- The metal skin of a pen's grip, through which soft coloured dots reach the fingers.
- Datum: its front end, x = 0. It fills the space back to a flange at x = 33, and lies flush with 12.5 mm neighbours.
- It is centred by 11.55 mm spigots: the nose's, to x = 1.5, and the core's, from x = 29.7. The nose clamps it endwise.
- Four soft bands lie inside, each 6.2 mm wide with five evenly spaced dots on its middle line. Dot diameters, front to rear: 3.8, 3.4, 3.0 and 2.4 mm.
- A 10.25 mm core must back every dot, and the bands must lie on or ahead of its cylinder, which runs from x = 3.95 to 28.5.
- Load: 0.3 N·m of twist from the hand; sweat.
- 100,000 a year.

Bands 6.2 mm wide need a pitch just above that, so the hole rows stand 6.3 mm apart. The first row is at x = 6: its 3.8 mm dots then begin at 4.1, just on the core's cylinder. The last band ends at x = 28.0, before the cylinder does. There is little freedom either way.

The piece is drawn brass tube, C260, cut to 33 mm and chromed. A bore of 11.7 mm slips over the spigots with 0.15 mm to spare and leaves a 0.4 mm wall. That is thin enough to punch cleanly and leaves the most depth for the soft bands.

All holes are radial, five to a row at 72°, so they can be punched over an indexing mandrel. They match the dots' diameters, and so the dots also key the bands in place. Both ends have 0.1 mm broken edges, for the fingers and for an even seam.

The model, in CadQuery:

```python
"""Grip shell. Slips on the core's spigot; the nose clamps it against the flange behind it, and the dots key it to the soft bands."""

import cadquery as cq

BODY_D = 12.5
SHELL_L = 33
EDGE = 0.1  # broken edge at each seam
DOT_DS = (3.8, 3.4, 3.0, 2.4)
DOT_FIRST = 6
DOT_PITCH = 6.3
DOT_ROWS = 5
DOT_XS = [DOT_FIRST + i * DOT_PITCH for i in range(len(DOT_DS))]
SHELL_T = 0.4
SHELL_BORE = BODY_D - 2 * SHELL_T


def radii(rows):
    return [(x, d / 2) for x, d in rows]


def sleeve(length):
    """Outside of a plain length of the body, with broken edges."""
    return [(0, BODY_D - 2 * EDGE), (EDGE, BODY_D), (length - EDGE, BODY_D), (length, BODY_D - 2 * EDGE)]


shell = (
    cq.Workplane("XY")
    .polyline(radii(sleeve(SHELL_L) + [(SHELL_L, SHELL_BORE), (0, SHELL_BORE)]))
    .close()
    .revolve(360, (0, 0, 0), (1, 0, 0))
)

for x, d in zip(DOT_XS, DOT_DS):
    dot = cq.Workplane("XY", origin=(x, 0, 0)).circle(d / 2).extrude(BODY_D)
    # the first row is on top
    for row in range(DOT_ROWS):
        shell = shell.cut(dot.rotate((0, 0, 0), (1, 0, 0), 360 * row / DOT_ROWS))

result = shell
```
